This plate closes the top of a spraying drone's body and ties its four arms together. Datum: body centre, X right as seen from the front, Y aft, in mm.
- Wall tabs, 2 thick and 17 wide: (±70, ±169) along X, (±134, ±70) along Y.
- Arm clamps: outer faces centred at (±123.2, ±154.9), axes 42° from X. From each face (outward, left): M3 threads (−12.5, ±23), (−46.5, ±23); M3 canopy screw (−4, 0); 3 mm key (−36.5, 24.2); 5.7 screw head passes (−28, 0).
- M3 spacers: (±124, ±52), (±60, ±159).
- 7.6 screw heads pass at (±60, ±120), (±87, ±93.5).
- Hatch 154 × 164 over a 112 × 100 board; M3 press-in nuts, 4.2 holes, (±69, ±74).
- Grommets for 25 holes: (−98, 0), (40, −105).
- A foam gasket covers the outer 12 mm.
- Each arm loads it with 1.2 kN in plane.
- Spray, washing; 200 yearly.

The plate is flat, full of holes and loaded mainly in its own plane, so I rout it from 3 mm phenolic laminate, at about half the weight of aluminium. Four M3 screws share each arm's 1.2 kN, 0.3 kN apiece.

The edge stands 7 mm outside the walls, which leaves material beyond the tab slots. At the corners it ends just outside the clamps' faces. The slots are 19.4 × 2.2 mm with round ends, so their straight part takes the 17 mm tab root. The clamp screws are countersunk, because some lie under the gasket.

The opening is 130 × 140 mm: the board passes it, and the hatch laps 12 mm all round. Its corners have 8 mm radii. The hatch nuts sit diagonally outside these corners, with about 7 mm of plate left between hole and opening. They are M3 broaching nuts, whose knurled shanks bite into the laminate round the 4.2 mm holes; self-clinching nuts hold only in ductile metal and would spin here. They are pressed in from below, so that the hatch screws pull their heads against the plate. Holes of 9 mm let the lower screws and their heads through; the 3 mm key gets 4.5 mm.

The part in CadQuery (millimetres):

```python
"""Upper plate."""

from math import cos, radians, sin, tan
import cadquery as cq

CLEAR = {3: 3.4, 4: 4.5, 5: 5.5}
SUNK_HEAD = {3: 6.72, 4: 8.96}  # ISO 10642
NUT_HOLE = 4.2  # for M3 broaching nuts, pressed in from below
ROTOR_XY, ARM_Z, ARM_ANGLE = 442, 390, 42
CORNERS = [(1, -1), (1, 1), (-1, 1), (-1, -1)]
ROOT_AT = -429
BODY_X, BODY_Y, BODY_CORNER = 135, 170, 186  # centre to the walls and to the corner facets
PLATE_T, PLATE_GAP, PLATE_RIM, CORNER_RIM, PLATE_R = 3, 52, 7, 10, 8
FLOOR_Z = ARM_Z - PLATE_GAP / 2
BELLY_Z = FLOOR_Z - PLATE_T
WALL_T = 2
TAB_AT = 70
SLOT_L = 19.4
SLOT_W = 2.2
SPACER_AT = [(sx * x, sy * y) for x, y in ((124, 52), (60, 159)) for sx, sy in CORNERS]
WELL_W = 130
WELL_L = 140
KEY_HOLE = 9
HATCH_SCREWS = [(sx * 69, sy * 74) for sx, sy in CORNERS]
GROMMET_HOLE = 25
DECK_PORTS = [(-98, 0), (40, -105)]
ROOT_L = 51
ROOT_NOSE = 8
ROOT_FRAME = 9
ROOT_SCREWS = [(x, y) for x in (-ROOT_NOSE - ROOT_FRAME / 2, -ROOT_L + ROOT_FRAME / 2) for y in (-23, 23)]
PINCH_AT = (-36.5, 24.2)
LOCATE_AT = -28
CANOPY_SCREW_AT = -4
LEG_Y = 120
TANK_SUMP = 144
TANK_FALL = 7
HANGER_X = 60
BAND_Y = 118
BAND_T = 1.5
BAND_SCREW_X = 87


def body_outline(rim, corner_rim):
    """The corners of the body's octagon, so far outside its walls and corner facets."""
    x, y, corner = BODY_X + rim, BODY_Y + rim, BODY_CORNER + corner_rim
    c, s = cos(radians(ARM_ANGLE)), sin(radians(ARM_ANGLE))
    facet = [(x, (corner - x * c) / s), ((corner - y * s) / c, y)]
    return [(sx * u, sy * v) for sx, sy in CORNERS for u, v in facet[::sx * sy]]


def spot(frame, x=0, y=0):
    return (frame * cq.Location((x, y, 0))).toTuple()[0][:2]


ARMS = [
    cq.Location((sx * ROTOR_XY, sy * ROTOR_XY, ARM_Z), (0, 0, 1), 90 - 90 * sx + sx * sy * ARM_ANGLE)
    for sx, sy in CORNERS
]
ROOTS = [arm * cq.Location((ROOT_AT, 0, 0)) for arm in ARMS]
BAND_Z = TANK_SUMP + BAND_Y * tan(radians(TANK_FALL))
BAND_H = (BELLY_Z - 2 * BAND_T - BAND_Z) / cos(radians(TANK_FALL))
BAND_SCREW_Y = BAND_Y - BAND_H * sin(radians(TANK_FALL))  # the bands lean inward
HANGERS = [(sx * HANGER_X, sy * LEG_Y) for sx, sy in CORNERS]
ROOT_HOLES = [spot(root, x, y) for root in ROOTS for x, y in ROOT_SCREWS]
BAND_HOLES = [(sx * BAND_SCREW_X, sy * BAND_SCREW_Y) for sx, sy in CORNERS]
PINCH_HOLES = [spot(root, *PINCH_AT) for root in ROOTS]
CANOPY_HOLES = [spot(root, CANOPY_SCREW_AT) for root in ROOTS]
LOCATE_HOLES = [spot(root, LOCATE_AT) for root in ROOTS]

well = cq.Workplane("XY").rect(WELL_W, WELL_L).extrude(PLATE_T).edges("|Z").fillet(PLATE_R)

result = (
    cq.Workplane("XY")
    .polyline(body_outline(PLATE_RIM, CORNER_RIM))
    .close()
    .extrude(PLATE_T)
    .edges("|Z")
    .fillet(PLATE_R)
    .faces(">Z")
    .workplane(origin=(0, 0, PLATE_T))
    # slots for the tabs of the walls
    .rarray(2 * TAB_AT, 2 * BODY_Y - WALL_T, 2, 2)
    .slot2D(SLOT_L, SLOT_W)
    .cutThruAll()
    .rarray(2 * BODY_X - WALL_T, 2 * TAB_AT, 2, 2)
    .slot2D(SLOT_L, SLOT_W, 90)
    .cutThruAll()
    .pushPoints(DECK_PORTS)
    .hole(GROMMET_HOLE)
    .pushPoints(SPACER_AT + CANOPY_HOLES)
    .hole(CLEAR[3])
    .pushPoints(ROOT_HOLES)
    .cskHole(CLEAR[3], SUNK_HEAD[3], 90)
    .pushPoints(PINCH_HOLES)
    .hole(CLEAR[4])
    .pushPoints(HANGERS + BAND_HOLES + LOCATE_HOLES)
    .hole(KEY_HOLE)
    .pushPoints(HATCH_SCREWS)
    .hole(NUT_HOLE)
    .cut(well)
)
```
